Design the rear contact of a two-cell AA holder. It connects the cells in series and also pushes both of them forward against fixed contacts.

Work from the holder's floor, its centreline and the inner face of its rear wall. The cell axes are 7.75 mm either side of the centreline and 7.2 mm up. The nearest end of a cell is 2.5 mm from the wall for the longest cell and 3.8 mm for the shortest; 2.7 mm is typical. One cell shows a plus button, the other a flat minus end. They are pressed straight down from above and must not snag. We want at least 2.5 N on the shortest cell.

The wall has a 2.1 mm rivet hole on the centreline, 4.7 mm up. The bay is 23.7 mm wide at the floor, widens at 45° to 30 mm, and is open above; stay under 16 mm high. The stalled motor draws 2.1 A. Quantity 50,000 a year, dry use.

Spring and conductor can be one strip, so I use 301 stainless, full hard, 0.2 mm thick. It is nickel-plated, because the oxide skin of bare stainless makes a poor contact.

A flat base, 24 × 8 mm, stands on the floor against the wall and is held by one rivet. Standing on the floor stops it turning. From it two strips, 6.6 mm wide, rise behind the cells, fold over at 14.5 mm and come down again as leaves 7.4 mm long. A cell pressed in from above therefore meets a rounded fold and then a slope that guides it down.

Each leaf ends in a knee close to the cell's axis, where it meets a button or a flat end equally well. The tip beyond turns back toward the wall, so no edge scrapes the cell.

The leaves are formed 21° more open than they sit; the program draws them as they sit on a typical cell, which pushes each knee back 2.6 mm. I estimate 4.8 N on a typical cell and 2.8 N on the shortest, to be measured. The fold then sees about 900 MPa, and 970 MPa on the longest cell. That is about the yield of full-hard strip, and a softer temper would take a set, so the shortest cell is to be measured after the longest has been in. Blanking and folding suit the quantity.

The part in FreeCAD (millimetres):

```python
"""Cell bridge. Origin at the middle of its lower edge, on the holder's wall; x up, z toward the cells."""

import FreeCAD as App
import Part
from FreeCAD import Vector
from math import asin, cos, degrees, radians, sin

CELL_L = 50.3
CELL_X = 8.8
CELL_Y = 7.75
HOLDER_TO = 63.1
HOLDER_WALL = 1.3
BAY_END = HOLDER_TO - HOLDER_WALL
BRIDGE_T, BRIDGE_R, BRIDGE_W, BRIDGE_H, BRIDGE_RIVET_Z = 0.2, 0.8, 24, 8, 6
LEAF_W, LEAF_TOP, LEAF_L, LEAF_TURN, LEAF_TIP = 6.6, 15.8, 7.4, 40, 1.2
BRIDGE_RIVET_D = 2


def turned(x, y, angle):
    """The point (x, y) turned about the origin."""
    c, s = cos(radians(angle)), sin(radians(angle))
    return x * c - y * s, x * s + y * c


def strip_section(start, heading, moves, thickness, radius):
    """Section of a bent strip that lies to the left of its way: moves are (straight length, bend after it)."""
    def step(point, length, angle):
        x, z = turned(length, 0, angle)
        return point + Vector(x, 0, z)

    right = Vector(start[0], 0, start[1])
    start_edge = Part.makeLine(right, step(right, thickness, heading + 90))
    right_edges, left_edges = [], []
    for length, bend in moves:
        for side, edges in ((0, right_edges), (thickness, left_edges)):
            edge = step(right, side, heading + 90)
            edges.append(Part.makeLine(edge, step(edge, length, heading)))
        right = step(right, length, heading)
        if bend:
            reach = radius + thickness if bend > 0 else -radius
            centre = step(right, reach, heading + 90)
            for side, edges in ((0, right_edges), (thickness, left_edges)):
                points = [step(centre, reach - side, heading - 90 + bend * f) for f in (0, 0.5, 1)]
                edges.append(Part.Arc(*points).toShape())
            heading += bend
            right = step(centre, reach, heading - 90)
    end_edge = Part.makeLine(right, step(right, thickness, heading + 90))
    return Part.Face(Part.Wire(right_edges + [end_edge] + left_edges[::-1] + [start_edge]))


def bridge_moves():
    """From the lower edge over the fold to the tip, with the knee on the cell."""
    fold = BRIDGE_R + BRIDGE_T
    slope = degrees(asin((BAY_END - CELL_X - CELL_L - 2 * fold) / LEAF_L))
    return [(LEAF_TOP - HOLDER_WALL - fold, 180 - slope), (LEAF_L, LEAF_TURN), (LEAF_TIP, 0)]


bridge = Part.makeBox(BRIDGE_H, BRIDGE_W, BRIDGE_T, Vector(0, -BRIDGE_W / 2, 0))
bridge = bridge.makeFillet(0.5, [e for e in bridge.Edges if e.BoundBox.ZLength > BRIDGE_T / 2])
bridge = bridge.cut(Part.makeCylinder((BRIDGE_RIVET_D + 0.1) / 2, BRIDGE_T + 2,
                                      Vector(BRIDGE_RIVET_Z - HOLDER_WALL, 0, -1)))

section = strip_section((0, 0), 0, bridge_moves(), BRIDGE_T, BRIDGE_R)
for side in (-1, 1):
    leaf = section.translated(Vector(0, side * CELL_Y - LEAF_W / 2, 0)).extrude(Vector(0, LEAF_W, 0))
    bridge = bridge.fuse(leaf)

result = bridge.removeSplitter()
Part.show(result)
```
